Needed 60,000 times a year, this lid closes the greased gearbox of a floor robot's right wheel and steadies the outer ends of its gear pins. With the wheel axle as datum (x forward, z outward), the case ends at z 7.5 in a rounded outline of 18.9 mm radius at the axle and 14.2 mm at x 52.35, with a step 1 mm wide and deep inside its rim and 2.2 mm screw holes at x/y -15.1/15.1, 30/18.8 and 26/-19.1; the 2 mm pins at x 19.95 and 37.35 end at z 14.4 in a chamfer 0.35 mm long, and their gears end at z 12.9 and 8.9. The axle's gear, 16.3 mm in radius, also ends at z 12.9, each pin may push sideways with 32 N, and a fixed rib at z 16.1, beside x 52.35, must keep the whole unit from drifting outward.

The lid must locate the pins exactly and hold grease, so it is an ABS moulding with a tongue 0.9 mm high that drops into the case's step with 0.05 mm of play.

The room inside is 16.9 mm in radius at the axle, 0.6 mm clear of the largest gear, under a 1.5 mm roof. Above z 9.4 the outline narrows toward the front, where only a pin's end remains.

Two bosses reach down to 0.15 and 0.2 mm above the gears and hold the pins in 1.97 mm seats. Between its lead-in and the pin's chamfer, the shorter seat grips 0.6 mm of pin: 32 N over 1.2 mm² is 27 MPa, which ABS carries, as it yields at about 40 MPa. Small caps outside keep 0.9 mm of plastic over the pins' ends. The boss over the front gear has a 0.6 mm chamfer, so that the gear's gate mark passes under it.

A 12 mm boss at x 52.35 stands out to z 15.9 and runs against the rib, with 0.2 mm of play. Three ears, 2.9 mm thick, take the screws.

The part in CadQuery (millimetres):

```python
"""Right gear lid."""

import math
import cadquery as cq

DRAFT = 0.6
GATE_RELIEF = 0.6  # the room that a piece leaves for its neighbour's gate mark
STAGES = ((0.5, 12, 48), (0.6, 12, 46), (0.7, 12, 45))  # module, pinion, wheel: 57.5 to 1
LEVELS = ((1.9, 5.1), (5.5, 8.9), (9.3, 12.9))  # of the three meshes in the case
SHAFTS = [sum(m * (a + b) / 2 for m, a, b in STAGES[k:]) for k in range(3)]  # motor and pins, from the axle
ARM = SHAFTS[0]
CASE_R = 18.9
SLEEVE_R = 14.2
CASE_SPLIT = 7.5
CASE_W = 14.8
THRUST_Z = 15.9
CASE_EARS = ((-15.1, 15.1), (30, 18.8), (26, -19.1))
PIN_D, PIN_Z, PIN_FLOOR = 2, (0.4, 14.4), 0.95  # the gears' pins, shut in between case and lid


def link(z, a, ra, b, rb):
    """Two circles and the tangents between them, drawn at height z."""
    way = math.atan2(b[1] - a[1], b[0] - a[0])
    side = math.acos((ra - rb) / math.dist(a, b))

    def on(centre, r, angle):
        return centre[0] + r * math.cos(angle), centre[1] + r * math.sin(angle)

    return (
        cq.Workplane("XY", origin=(0, 0, z))
        .moveTo(*on(a, ra, way - side))
        .lineTo(*on(b, rb, way - side))
        .threePointArc(on(b, rb, way), on(b, rb, way + side))
        .lineTo(*on(a, ra, way + side))
        .threePointArc(on(a, ra, way + math.pi), on(a, ra, way - side))
        .close()
    )


def lean(height):
    """How far a drafted wall moves over that height."""
    return height * math.tan(math.radians(DRAFT))


def turned(profile, x=0, y=0):
    """A profile of (radius, z), revolved about the upright through x, y."""
    return cq.Workplane("XZ").polyline(profile).close().revolve(360, (0, 0, 0), (0, 1, 0)).translate((x, y, 0))


def post(x, y, d, root, tip):
    """A drafted boss or core pin, d across at its tip."""
    return turned([(0, root), (d / 2 + lean(abs(tip - root)), root), (d / 2, tip), (0, tip)], x, y)


def seat(x, d, mouth, floor):
    """A bore for a press fit, with its lead-in."""
    lead_in = mouth + math.copysign(0.4, floor - mouth)
    return turned([(0, mouth), (d / 2 + 0.25, mouth), (d / 2, lead_in), (d / 2, floor), (0, floor)], x)


def case_plan(z, less_by=0, nose=SLEEVE_R):
    return link(z, (0, 0), CASE_R - less_by, (ARM, 0), nose - less_by)


def loft(lower, upper):
    return cq.Workplane(obj=cq.Solid.makeLoft([lower.val(), upper.val()], True))


knee = LEVELS[1][1] + 0.5

# shell
lid = case_plan(CASE_SPLIT).extrude(knee - CASE_SPLIT)
lid = lid.union(case_plan(CASE_SPLIT - 0.9, 1.05).extrude(0.9))
for x, y in CASE_EARS:
    inner = (x + 2.9 * (x < 0), y - math.copysign(2.9 if x < 0 else 3.6, y))
    lid = lid.union(link(CASE_SPLIT, (x, y), 2.8, inner, 2.4).extrude(2.9, taper=DRAFT))
lid = lid.union(loft(case_plan(knee), case_plan(CASE_W, 0.2, 7)))
lid = lid.cut(loft(case_plan(knee - 0.4, 2), case_plan(CASE_W - 1.5, 2.1, 8.4)))
lid = lid.cut(case_plan(0, 2).extrude(knee - 0.4))

# bosses
first_boss = post(SHAFTS[1], 0, 4.5, CASE_W - 1, LEVELS[1][1] + 0.2)
lid = lid.union(first_boss.faces("<Z").edges().chamfer(GATE_RELIEF))  # the first gear's gate mark runs under it
lid = lid.union(post(SHAFTS[2], 0, 4.5, CASE_W - 1, LEVELS[2][1] + 0.15))
for x in SHAFTS[1:]:
    lid = lid.union(post(x, 0, 3.8, CASE_W - 0.2, PIN_Z[1] + PIN_FLOOR))
lid = lid.union(post(ARM, 0, 12, CASE_W - 0.2, THRUST_Z))

# pin seats and screw holes
for x, z in zip(SHAFTS[1:], (LEVELS[1][1] + 0.2, LEVELS[2][1] + 0.15)):
    lid = lid.cut(seat(x, PIN_D - 0.03, z, PIN_Z[1] + 0.05))
lid = lid.cut(cq.Workplane("XY").pushPoints(CASE_EARS).circle(2.5 / 2).extrude(12))

result = lid
```
